This closes the rear of a robot's charging cabinet and is taken off for service. Heights are from the cabinet's lower edge, widths from its centre line. It lies on two flanges of the steel skin, flat out to 290 mm each side, with M3 threads at 279 each side, 37, 357 and 677 high. A top band begins above 704. A C14 mains inlet that latches into a 47.5 × 27.5 mm opening sits 196 to one side, 517 high. On the same side a charger stands from 419 to 479 and gives off about 50 W. A suction blower on the centre line blows out at 376. The panel needs an M4 earth connection, and people will handle its edges. Build 3,000 a year.

The skin's flanges already stiffen the opening, so the back can stay a flat sheet: DC01, 1.5 mm thick, laser-cut and powder-coated. It measures 578 × 702 mm, which keeps its edges on the flat of the flanges and just under the band.

Six 3.4 mm holes take the screws. The mains inlet has its own opening, and a 4.5 mm hole takes the earth screw, because paint makes the fixing screws an unreliable earth. Paint would insulate the earth terminal too, so a 12 mm circle round this hole is masked on the inside before coating, and the terminal sits on bare steel.

There are three groups of five vents. One lies beside the charger and one above it, so warm air can rise and leave. The third is on the centre line, close to the blower's outlet. Each slot is 90 × 5 mm, too narrow for a finger, and a group opens about 22 cm².

On the outside, the outline and the vents are chamfered by 0.3 mm, since hands meet those edges. The outline's inner edge has the same chamfer, because fingers close round it when the panel is lifted off, and breaking the outer edge alone would leave it sharp. Both are broken before the sheet is coated.

CAD program (build123d, mm):

```python
"""Cabinet back. z = 0 is the ground, 3 mm below the cabinet's lower edge; the outside faces +Y."""

from build123d import *

CUT = Mode.SUBTRACT
Y = Vector(0, 1, 0)
SIDES = (-1, 1)
CLEAR = {3: 3.4, 4: 4.5, 5: 5.5, 6: 6.6}  # clearance holes; a tapped hole has its thread's size
EDGE_BREAK = 0.3  # on cut edges that a hand meets
FLOOR = 3  # height of the cabinet's lower edge over the ground


def rect(u0, u1, v0, v1, r=0, r_top=None):
    r_top = r if r_top is None else r_top
    return [(u0, v0, r), (u1, v0, r), (u1, v1, r_top), (u0, v1, r_top)]


def centred(w, h, r=0, u=0, v=0):
    return rect(u - w / 2, u + w / 2, v - h / 2, v + h / 2, r)


CAB_X = 293
CAB_BACK = 436
CAB_T = 1.5
CAB_LOW = FLOOR
CAB_BAND_SIDE = 705
BACK_SCREWS = [(s * 279, z) for s in SIDES for z in (40, 360, 680)]
BACK_VENT, BACK_VENTS, VENT_PITCH, VENT_SLOTS = (90, 5, 2), [(-196, 436), (0, 320), (-196, 620)], 12, 5  # a slot's length, width and corner
BACK_EARTH_AT = (-80, 490)  # a 12 mm circle round it is masked on the inside before coating
INLET_AT, INLET = (-196, 520), centred(47.5, 27.5, 2)  # IEC 60320 C14 inlet with switch and fuse


def outline(corners, on=Plane.XY):
    """A face through (u, v) or (u, v, corner radius)."""
    face = Face(Wire.make_polygon([c[:2] for c in corners]))
    for c in corners:
        if len(c) > 2 and c[2]:
            face = face.fillet_2d(c[2], [face.vertices().sort_by_distance((*c[:2], 0))[0]])
    return on * face


def front(y):
    """The plane at y, drawn in x and z."""
    return Plane.XZ.offset(-y)


def slab(corners, on, way):
    return Solid.extrude(outline(corners, on), way)


def rod(d, at, way, d_end=None):
    """A cylinder or cone from a point along a vector."""
    on = Plane(Vector(at), z_dir=way)
    return Solid.make_cylinder(d / 2, way.length, on) if d_end is None else Solid.make_cone(d / 2, d_end / 2, way.length, on)


def join(*solids):
    add(list(solids))


def cut(*solids):
    add(list(solids), mode=CUT)


def holes(d, points, way):
    """Holes through the points, as far each way as the vector is long."""
    cut(*[rod(d, Vector(p) - way, way * 2) for p in points])


def shifted(points, by):
    return [(p[0] + by[0], p[1] + by[1], *p[2:]) for p in points]


def cabinet_back_blank():
    on = front(CAB_BACK - CAB_T)
    with BuildPart() as back:
        join(slab(rect(-CAB_X + 4, CAB_X - 4, CAB_LOW, CAB_BAND_SIDE, 3), on, Y * CAB_T))
        cut(slab(shifted(INLET, INLET_AT), on, Y * CAB_T))
        cut(*[slab(centred(*BACK_VENT, x, z + VENT_PITCH * k), on, Y * CAB_T) for x, z in BACK_VENTS for k in range(VENT_SLOTS)])
        holes(CLEAR[3], [(x, CAB_BACK, z) for x, z in BACK_SCREWS], Y * 3)
        holes(CLEAR[4], [(BACK_EARTH_AT[0], CAB_BACK, BACK_EARTH_AT[1])], Y * 3)
    return back.part


def handled_edges(face):
    """Of the back's outer face: its outline and its vents."""
    return [face.outer_wire(), *[w for w in face.inner_wires() if w.bounding_box().size.X > BACK_VENT[0] - 1]]


with BuildPart() as back:
    add(cabinet_back_blank())
    chamfer([e for wire in handled_edges(back.faces().sort_by(Axis.Y)[-1]) for e in wire.edges()], EDGE_BREAK)
    chamfer(back.faces().sort_by(Axis.Y)[0].outer_wire().edges(), EDGE_BREAK)  # fingers close round the outline's inner edge

result = back.part
```
